A crank and two tie rods keep two jaw carriages in step, and this part joins one rod to its carriage. Datum: the line of two M8 tapped holes, 64 mm apart, in the carriage's side face, halfway through its 25 mm thickness. The rod end's centre must lie 145 mm inward of the nearer hole, 17.3 mm toward the beam from the datum line and 12.5 mm outboard of the side face. Its bore is 10 mm, its ball 14 mm wide, its eye 26 mm across, and the rod swings up to 4 degrees each way. The beam's face is 40.5 mm behind the datum line, the roll 18.5 mm in front. If one carriage is blocked, up to 3.0 kN passes through. Forty a year.

The tie pulls almost straight along this arm, so the shape follows the pull: a bar 37.6 x 25 mm, nearly centred on the rod, at about 3 MPa, or 10 MPa beside the bore in its thinner fork cheek. With the rod 4 degrees aslant, 0.21 kN of the pull goes sideways. At the carriage's edge, 110 mm from the bore, that bends the bar with 23 N m and adds 6 MPa, still little for 6061-T6, which yields at some 240 MPa. It runs 3 mm clear of the beam's face and steps forward at its root to reach the carriage's screws.

That step is 17.3 mm, so the pull also turns the arm with 52 N m. Two M8 screws 64 mm apart hold this with some 0.8 kN each, besides their share of the pull. Their heads sit in counterbores.

The end is a fork with a 14.4 mm slot. A shoulder screw passes the 10 mm bore in one cheek and threads into the other, so the rod end is held on both sides and fitted from the front. I mill it from 6061 plate, outline and fork lying flat, then make bore and thread in line in a jig.

The model, in CadQuery:

```python
"""Carriage arm.

x points from the beam to the roll, y from the rod end to the carriage's screws, and z outboard from the carriage's side face at z = 0.
The datum line is at x = 197.5, with its two holes at y = 443 and 507.
"""

import cadquery as cq

CLEAR = {4: 4.5, 5: 5.5, 6: 6.6, 8: 9, 10: 11}
EDGE = 0.5  # lead-in chamfer
SMALL_END_BORE = 10  # ISO 12240-4, M10
FACE_X = 157
SEAT_DEPTH = 2
BLOCK_H = 30
CARRIAGE_T = 25
ARM_T, ARM_PIN_Z, ARM_SCREW_Z, ARM_END = 25, 298, (443, 507), 515
CRANK_X = 160
CRANK_T = 37.6
CRANK_CHEEK, CRANK_GAP = 13, 14.4
RAIL_X = FACE_X - SEAT_DEPTH
CARRIAGE_X = RAIL_X + BLOCK_H
JAW_X = CARRIAGE_X + CARRIAGE_T


def outline(corners, height):
    """A plate with corners (x, y) or (x, y, fillet radius)."""
    plate = cq.Workplane("XY").polyline([corner[:2] for corner in corners]).close().extrude(height)
    for x, y, *radius in corners:
        if radius:
            corner = cq.selectors.NearestToPointSelector((x, y, height / 2))
            plate = plate.edges("|Z").edges(corner).fillet(radius[0])
    return plate


ARM_TOP, ARM_FORK = JAW_X - 1, ARM_PIN_Z + 19
ARM_NOSE, ARM_OUT, SLOT_X = ARM_PIN_Z - 12, CRANK_X + CRANK_T, (CRANK_X + CRANK_CHEEK, CRANK_X + CRANK_CHEEK + CRANK_GAP)
ARM_OUTLINE = [
    (ARM_TOP, ARM_END, 3), (CARRIAGE_X + 2, ARM_END, 3), (CRANK_X, ARM_END - 60, 20), (CRANK_X, ARM_NOSE, 2),
    (SLOT_X[0], ARM_NOSE), (SLOT_X[0], ARM_FORK, 5.5), (SLOT_X[1], ARM_FORK, 5.5), (SLOT_X[1], ARM_NOSE),
    (ARM_OUT, ARM_NOSE, 2), (ARM_OUT, ARM_SCREW_Z[0] - 22, 8), (ARM_TOP, ARM_SCREW_Z[0] - 10, 4),
]
ARM_HOLES = [(CARRIAGE_X + CARRIAGE_T / 2, z) for z in ARM_SCREW_Z]
ARM_PIN = [(ARM_PIN_Z, ARM_T / 2)]


def make_carriage_arm():
    return (
        outline(ARM_OUTLINE, ARM_T)
        # counterbored screw holes
        .copyWorkplane(cq.Workplane("XY", origin=(0, 0, ARM_T)))
        .pushPoints(ARM_HOLES)
        .cboreHole(CLEAR[8], 14, 9, depth=ARM_T)
        # reamed bore, with a lead-in where it starts
        .copyWorkplane(cq.Workplane("YZ", origin=(ARM_OUT, 0, 0)))
        .pushPoints(ARM_PIN)
        .cskHole(SMALL_END_BORE, SMALL_END_BORE + 2 * EDGE, 90, depth=ARM_OUT - SLOT_X[1])
        # thread in the other cheek
        .copyWorkplane(cq.Workplane("YZ", origin=(SLOT_X[0], 0, 0)))
        .pushPoints(ARM_PIN)
        .hole(8, depth=CRANK_CHEEK)
    )


result = make_carriage_arm()
```
